A cabinet hinge closes itself when a round nose on its arm presses this spring in the cup. Datum: pivot axis; x toward the cup's far end, z out of the door.

- The nose has a 0.75 mm radius and reaches 3.8 mm from the pivot. It points 66 degrees from −z toward −x with the door shut, and 24 degrees toward +x at 90 degrees open.
- Shut, it must give at least 0.1 N m after friction. From 30 to 85 degrees open the door must stay put.
- The floor's top is at z −4.0. It is open below the pivot from x 4.8 to −1.7, 13.2 mm wide, and on through the cup's end wall, in a window as wide that reaches up to z 2.7. The spring's tip may stand out there; the bore's edge is at x −4.7, and the bore ends at z −5.0.
- A floor bead, 0.5 mm high, centred at x 8.5, stops the spring sliding toward the pivot.
- A tab holds the tail down: slit from x 19.2 to 20.8, 9.2 mm wide; closed end near x 24; underside near z −3.8.
- Side walls are 15 mm apart near the pivot, and meet the floor in a 1.6 mm round.
- With the door shut, the arm's neck lies over the spring: its underside runs 3.05 mm from the pivot and rises 21 degrees toward +x.
- 40,000 cycles, greased; 2,000,000 a year.

The door should stand still in the middle of its swing, so the nose runs there on an arc almost centred on the pivot: 4 mm radius, with its centre 0.2 mm off. Beyond the arc a straight ramp at the tip meets the nose near shut, where the force passes beside the pivot and closes the door.

The blade is 14.4 mm wide, which leaves 0.3 mm to each wall, and tapers toward the tip. It bears on the floor 11 mm from the pivot. With an estimated 257 N at 90 degrees and a lever of 8.8 mm, the stress there is 257 × 8.8 / 2.4 = 940 MPa. That needs 1 mm spring steel, hardened and tempered.

The tail narrows to 6 mm and steps down through the slit. A 4 mm round at this waist spreads the stress.

A progressive die bends annealed strip at 4 mm inside radius, with 6.8 degrees of extra bend at the fulcrum for preload. The finish is oil, since plating could embrittle hard steel.

The part in OpenSCAD (millimetres):

```openscad
/*
Leaf spring, as it lies under the nose at 90 degrees open; when free, it is bent 6.8 degrees further at the fulcrum.

The origin is on the underside of the cup's floor, 12.8 mm from the pivot toward +x and 4.8 mm below it. The axes point as in the brief.
*/

$fn = 96;
EPS = 0.01;

PIVOT = [-12.8, 0, 4.8];  // so placed that a square-edged 19 mm door opens fully and clears the frame
CUP_T = 0.8;
CUP_DEPTH = 10.8;
NOSE_REACH = 3.8;
SPRING_T = 1;
BLADE_W = 14.4;
BLADE_X = 2.6;
BLADE_R = 2.5;
TAIL_W = 6;
TAIL_X = 5;
TAIL_R = 1;
WAIST_R = 4;  // the waist is rounded wider, against fatigue
SPRING_R = 4;
LAND = 1.05;
TAIL_END = 10.6;
STEP_X = 9.3;
ARCH = 0.3;  // it arches so far off the floor before the step
ARC_RISE = 22;  // it climbs to the hump as gently as the shut arm's neck, which so stays clear of it
RISE_L = 3.4;
ARC_PAST = 30;
RAMP_L = 2.1;
TAPER_X = -7.4;  // the blade narrows to clear the round of the cup's floor
TIP_X = -17.2;
TIP_W = 5;
ARC_OFF = SPRING_R - NOSE_REACH;  // the arc's centre lies so far off the pivot, and the open door stays where it is left
RADII = 2 * SPRING_R + SPRING_T;
HUMP_X = PIVOT.x + RISE_L * cos(ARC_RISE) + RADII * sin(ARC_RISE);
HUMP_Z = PIVOT.z + ARC_OFF + RISE_L * sin(ARC_RISE) - RADII * cos(ARC_RISE);
STEP = joggle_angle(RADII, LAND, CUP_T + ARCH);
STEP_RUN = joggle_run(RADII, LAND, STEP);
ROOT = joggle_angle(RADII, LAND, HUMP_Z + SPRING_R - CUP_T);
ROOT_RUN = joggle_run(RADII, LAND, ROOT);
ROOT_X = HUMP_X + ROOT_RUN;
SPAN = sqrt(pow(STEP_X - STEP_RUN - ROOT_X, 2) + pow(RADII - ARCH, 2) - pow(RADII, 2));
DIP = joggle_angle(RADII, SPAN, ARCH);

// each step is a straight's length or a bend's [inner radius, angle]
TAIL_PATH = [TAIL_END - STEP_X, [SPRING_R, -STEP], LAND, [SPRING_R, STEP + DIP], SPAN];
SPRING_PATH = concat(TAIL_PATH, [
    [SPRING_R, -DIP - ROOT], LAND, [SPRING_R, ROOT + ARC_RISE], RISE_L,
    [SPRING_R, -ARC_RISE - ARC_PAST], RAMP_L
]);

// A whole outline from its corners [x, y, radius] on the +y side.
function mirrored(half) =
    concat(half, [for (i = [len(half) - 1 : -1 : 0]) [half[i].x, -half[i].y, half[i].z]]);

// Angle and run of two opposite bends with a straight between them, which shift a strip by rise.
function joggle_angle(radii, straight, rise) =
    asin((rise - radii) / norm([radii, straight])) + atan2(radii, straight);
function joggle_run(radii, straight, angle) = radii * sin(angle) + straight * cos(angle);

// Points [x, y, heading] along an arc that leaves start on the heading way; a positive turn goes left.
function arc(start, way, turn, r) =
    let (n = ceil(abs(turn) * $fn / 360), s = sign(turn) * r)
    [for (i = [0 : n])
        let (to = way + turn * i / n)
        [start.x + s * (sin(to) - sin(way)), start.y + s * (cos(way) - cos(to)), to]];

// Points [x, y, heading] along the middle of a strip.
function trace(at, path, thickness, i = 0) =
    i == len(path) ? [at] :
    let (
        step = path[i],
        leg = is_list(step)
            ? arc(at, at.z, step[1], step[0] + thickness / 2)
            : [at, at + step * [cos(at.z), sin(at.z), 0]],
        last = len(leg) - 1
    )
    concat([for (j = [0 : last - 1]) leg[j]], trace(leg[last], path, thickness, i + 1));

// The points that take the place of corner c between corners a and b.
function round_corner(a, c, b) =
    c.z == 0 ? [[c.x, c.y]] :
    let (
        way = atan2(c.y - a.y, c.x - a.x),
        turn = (atan2(b.y - c.y, b.x - c.x) - way + 540) % 360 - 180,
        back = c.z * tan(abs(turn) / 2),
        start = [c.x - back * cos(way), c.y - back * sin(way)]
    )
    [for (p = arc(start, way, turn, c.z)) [p.x, p.y]];

// A plate of the outline, depth to either side of the floor, with its corners rounded.
module rounded(outline, depth) {
    n = len(outline);
    linear_extrude(2 * depth, center = true)
        polygon([
            for (i = [0 : n - 1])
                for (p = round_corner(outline[(i + n - 1) % n], outline[i], outline[(i + 1) % n])) p
        ]);
}

// The edge view of a bent strip whose middle follows a path.
module strip(start, heading, path, thickness) {
    middle = trace([start.x, start.y, heading], path, thickness);
    left = [for (p = middle) [p.x, p.y] + thickness / 2 * [-sin(p.z), cos(p.z)]];
    right = [for (p = middle) [p.x, p.y] - thickness / 2 * [-sin(p.z), cos(p.z)]];
    // out along the left side, across the end, and back along the other side
    polygon(concat(left, [for (i = [len(right) - 1 : -1 : 0]) right[i]]));
}

module blade() {
    rounded(
        mirrored([
            [TAIL_END, TAIL_W / 2, TAIL_R],
            [TAIL_X, TAIL_W / 2, WAIST_R],
            [BLADE_X, BLADE_W / 2, BLADE_R],
            [TAPER_X, BLADE_W / 2, 0],
            [TIP_X, TIP_W / 2, 0]
        ]),
        CUP_DEPTH
    );
}

module spring() {
    intersection() {
        rotate([90, 0, 0])
            linear_extrude(BLADE_W + 2 * EPS, center = true)
                strip([TAIL_END, SPRING_T / 2], 180, SPRING_PATH, SPRING_T);
        blade();
    }
}

spring();
```
